- Joins a hydraulic ram's eye to a welded fork; one is needed at each end of the ram.
- Datum: the middle of the fork, on the pin's axis.
- Ram eye: 20 mm wide, with a 16.2 mm hole for a 16 mm pin.
- Fork: two 6.35 mm ears with 21 mm between them, 33.7 mm over both. Their holes are 16.6 mm, welded and painted, so not perfectly in line.
- Load: 5.6 kN at the relief valve, across the pin. The eye swings by up to about 15°.
- Must come out with hand tools after years in wet grass.
- 600 a year.

A plain headed pin is enough for a joint that swings by only 15°. It is turned from C45 and zinc plated. The 15.9 mm shank enters the eye's 16.2 mm hole and still passes through ears that are slightly out of line.

In double shear, 5.6 kN gives at most 19 MPa, where the pin is bored for its thread. Bending between the ears gives about 66 MPa, so the standard eye size settles the diameter, not strength.

A 25 × 4 mm head stops the pin on one side. The other end has an M8 thread, 18 mm deep, for a bolt and a wide washer. The shank is 34.2 mm long, 0.5 mm more than the fork, so the washer tightens against the pin and doesn't squeeze the ears. But this also leaves the pin free to turn with the bolt, and a plain round head would give a spanner no hold, so the bolt might not come undone with hand tools. The head therefore has two milled flats, 22 mm across: one spanner holds the pin while another turns the bolt.

The part in build123d (millimetres):

```python
"""Ram pin, along z. z = 0 is the outer face of its head; the middle of the fork, the brief's datum, is at z = 20.85."""

import math
from build123d import *

T6 = 6.35
PITCH = {3: 0.5, 4: 0.7, 5: 0.8, 6: 1, 8: 1.25, 10: 1.5, 12: 1.75}  # ISO coarse threads
RAM_EYE = 20
BASE = (Align.CENTER, Align.CENTER, Align.MIN)


def rounded(corners, radii, closed=False):
    """Lines through the corners, with an arc at each that has a radius."""
    spans, edges = [], []
    for i, (p, r) in enumerate(zip(corners, radii)):
        if r:
            a, b = (corners[i - 1] - p).normalized(), (corners[(i + 1) % len(corners)] - p).normalized()
            half = math.radians(a.get_angle(b)) / 2
            spans.append((p + a * (r / math.tan(half)), p + (a + b).normalized() * (r / math.sin(half) - r), p + b * (r / math.tan(half))))
        else:
            spans.append((p, None, p))
    for (start, middle, end), following in zip(spans, spans[1:] + [spans[0] if closed else None]):
        if middle is not None:
            edges.append(Edge.make_three_point_arc(start, middle, end))
        if following and (following[0] - end).length > 1e-6:
            edges.append(Edge.make_line(end, following[0]))
    return Wire(edges)


def outline(*points):
    """A flat face from corners (x, y) or (x, y, radius)."""
    if sum(a[0] * b[1] - a[1] * b[0] for a, b in zip(points, points[1:] + points[:1])) < 0:
        points = points[::-1]
    return Face(rounded([Vector(*p[:2]) for p in points], [p[2] if len(p) > 2 else 0 for p in points], True))


def tap(at, size, depth):
    """A blind thread that runs along at's z, with its tapping hole 3 pitches deeper."""
    core, deep = (size - PITCH[size]) / 2, depth + 3 * PITCH[size]
    with Locations(at):
        Cylinder(size / 2, depth, align=BASE, mode=Mode.SUBTRACT)
        Cylinder(core, deep, align=BASE, mode=Mode.SUBTRACT)
        with Locations((0, 0, deep)):
            Cone(core, 0, core * 0.6, align=BASE, mode=Mode.SUBTRACT)


def stepped(steps, inside=False, edge=0.5):
    """(radius, z) along turned steps (diameter, length) from z = 0, with every outside corner chamfered."""
    points, z, way = [], 0, -1 if inside else 1
    for i, (d, length) in enumerate(steps):
        low, high = i == 0 or way * (d - steps[i - 1][0]) > 0, i == len(steps) - 1 or way * (d - steps[i + 1][0]) > 0
        points += [(d / 2 - way * edge, z), (d / 2, z + edge)] if low else [(d / 2, z)]
        z += length
        points += [(d / 2, z - edge), (d / 2 - way * edge, z)] if high else [(d / 2, z)]
    return points


def round_piece(outside, bore=(), low_tap=None, high_tap=None, edge=0.5):
    """Sizes of a turned piece: steps outside and inside, and a thread (size, depth) in either end."""
    return dict(outside=stepped(outside, edge=edge), bore=stepped(bore, True, edge), low_tap=low_tap, high_tap=high_tap)


def turn(sizes):
    length = sizes["outside"][-1][1]
    revolve(Plane.XZ * outline(*sizes["outside"], *(sizes["bore"][::-1] or [(0, length), (0, 0)])), Axis.Z)
    if sizes["low_tap"]:
        tap(Location(), *sizes["low_tap"])
    if sizes["high_tap"]:
        tap(aim((0, 0, length), (0, 0, -1)), *sizes["high_tap"])


def aim(point, way, x_dir=None):
    """A place whose z runs this way."""
    return Plane(origin=Vector(*point), x_dir=x_dir, z_dir=Vector(*way)).location


RAM_FORK = RAM_EYE + 1 + 2 * T6
RAM_PIN = round_piece([(25, 4), (15.9, RAM_FORK + 0.5)], high_tap=(8, 18))
RAM_PIN_FLATS = 22  # across the head's two flats; a spanner holds the pin here while its bolt is turned
sizes = RAM_PIN

with BuildPart() as piece:
    turn(sizes)
    with Locations(*[(way * (RAM_PIN_FLATS / 2 + 5), 0, 0) for way in (-1, 1)]):
        Box(10, 25, 10, mode=Mode.SUBTRACT)  # passes clear of the shank

result = piece.part
```
